A threaded insert for the underside of a cast resin column, where two of them hold the bracket of an earthing jaw.

- Each sits in the end of a resin post of 18 diameter, on its axis, flush with the end face. Resin is cast round it, and none may get into the thread.
- An M6 screw enters from the face and engages over 13.4 mm.
- Load: pulling the earthing blade out with 200 N·m at 228 mm radius drags on the jaw with up to 880 N, 640 down and 600 back. The jaw hangs well behind the posts, so the bracket levers on them, and the 640 N hangs on them besides. The 600 N passes 6.5 mm below their ends and eases this a little: (640 N x 75 mm - 600 N x 6.5 mm) / 18.5 mm + 640 N = 3.0 kN, shared by two, is about 1.5 kN axial pull on each.
- The screw is tightened and may be undone for service, so the insert must not be drawn out.

Life is 1,000 operations at −5 to +40 °C. A switch has six: 7,200 a year.

Threads in resin would chip as the screw is undone for service, so a metal insert has to pass the 1.5 kN pull into the post. Free-machining brass C360 suits a small turned part at 7,200 a year, and it doesn't rust in damp air. Tumbling takes off the burrs.

The insert is 11 in diameter, which leaves 3.5 mm of resin round it in the 18 mm post. It is 26 long, so that the pull spreads deep into the post: 1,500 N / (π x 11 x 26 mm²) = 1.7 MPa of shear at the surface.

Adhesion alone isn't trusted. Halfway along, the body narrows to 9, and the resin that fills this waist locks it in. The waist has sloping shoulders and the inner end is rounded, which spares the resin sharp notches. At the waist 35 mm² of brass remain outside the thread, so the pull gives about 43 MPa.

Against turning, an insert that is round all along would have nothing but adhesion. Tightening the screw with 10 N·m would ask up to 10,000 N·mm / (π x 11 x 26 mm² x 5.5 mm) = 2 MPa of it, and a stuck screw may ask more. So the full diameter at its inner end has a straight knurl of 0.8 pitch, 6 long and 11 over the tips; the resin in it takes the 10 N·m with 10,000 N·mm / (π x 11 x 6 mm² x 5.5 mm) = 9 MPa of shear. The tumbling also dulls the tips, so that they notch the resin less.

The M6 thread is 16 deep for a screw that needs 13.4. The hole is blind, so resin can't enter from behind.

CAD program (OpenSCAD, mm):

```openscad
// Post insert. Long, so that it takes the pull on the jaw deep into the column's post.
// Drawn mouth up: z = 0 is the face flush with the post's end, which looks down in the switch.

$fn = 96;

DRILL_POINT = 0.3;
INSERT_D = 11;
POST_INSERT = 26;
POST_THREAD = 16;
THREAD = 6;
PITCH = 1;
TAP_DRILL = 5;
ROUNDING = 1;
KNURL_PITCH = 0.8;
KNURL_LENGTH = 6;
eps = 0.01;


module drill(d, depth) {
    translate([0, 0, -depth])
        cylinder(d = d, h = depth + eps);
}

// It ends in the drill's point.
module blind_hole(d, depth) {
    rotate_extrude()
        polygon([[0, eps], [d / 2, eps], [d / 2, -depth], [0, -depth - DRILL_POINT * d]]);
}

module blind_thread(d, depth) {
    drill(d, depth);
    blind_hole(TAP_DRILL, depth + 3 * PITCH);
}

// A cast-in insert below z = 0, waisted so that the resin holds it.
module insert_profile(r, length) {
    polygon(concat(
        [[0, 0], [0, -length]],
        [for (a = [-90 : 3.75 : 0])
            [r - ROUNDING + ROUNDING * cos(a), -length + ROUNDING + ROUNDING * sin(a)]],
        [
            [r, -0.7 * length],
            [r - 1, -0.6 * length],
            [r - 1, -0.4 * length],
            [r, -0.3 * length],
            [r, 0]
        ]
    ));
}


// Straight V grooves at the inner end, which run out in its rounding. The resin in them keeps the insert from turning.
module knurl(d, length) {
    teeth = round(PI * d / KNURL_PITCH);
    for (k = [0 : teeth - 1])
        rotate(k * 360 / teeth)
            translate([d / 2, 0, -length])
                cylinder(r = KNURL_PITCH / 2, h = ROUNDING + KNURL_LENGTH, $fn = 4);
}


difference() {
    rotate_extrude()
        insert_profile(INSERT_D / 2, POST_INSERT);
    knurl(INSERT_D, POST_INSERT);
    blind_thread(THREAD, POST_THREAD);
}
```
